The return spring of a tagging gun sits on a flat guide inside the trigger and pushes against the round ends of two acetal links. A small part is needed between spring and links.

Distances are from the axis of the links' round ends, along the guide.

- Spring: 8 mm outside, 0.8 mm wire; its end rests 5.6 mm from the axis
- Force: 8.4 N at rest, 17.7 N at full squeeze
- Guide: 5.6 x 2.4 mm section, passing through the part, which slides 16.2 mm along it each way
- Link ends: 4 mm radius, each lying 1.7 to 4.0 mm from the guide's middle plane
- The guide swings 40° during the squeeze, and the part must follow it
- Trigger walls: 9 mm apart
- Up to 1,000 squeezes a day; 100,000 parts a year

The spring needs a flat seat square to its guide, while the links offer two round ends. The shoe is therefore a small plate, flat on one face and hollowed to a 4 mm radius on the other. The hollow fits the link ends and lets the shoe rock on them as the guide swings.

The plate is 2.3 mm thick and measures 8.4 x 8 mm, enough to carry the whole 8 mm spring and still leave 0.5 mm to each trigger wall. The hollow is 0.7 mm deep, so 1.6 mm remains at its deepest line. A 5.8 x 2.6 mm window gives the guide 0.2 mm of play in both directions.

I choose moulded nylon because it rubs on acetal links, and two unlike plastics wear each other less than acetal on acetal.

CAD program (OpenSCAD, mm):

```openscad
// Spring shoe. Slides on the guide and rocks on the links' eyes, their round ends.
// Its origin is on the eyes' axis, in the guide's middle plane; the spring lies toward -X.

$fn = 96;

PLAY = 0.2;
EYE_R = 4;
SPRING_D = 8;
GUIDE_W = 5.6;
GUIDE_T = 2.4;
SHOE = 5.6;
SHOE_T = 2.3;

module shoe() {
    difference() {
        translate([-SHOE, -SPRING_D / 2 - PLAY, -SPRING_D / 2])
            cube([SHOE_T, SPRING_D + 2 * PLAY, SPRING_D]);
        cube([3 * SHOE, GUIDE_W + PLAY, GUIDE_T + PLAY], center = true);
        cylinder(r = EYE_R, h = 2 * SPRING_D, center = true);
    }
}

shoe();
```
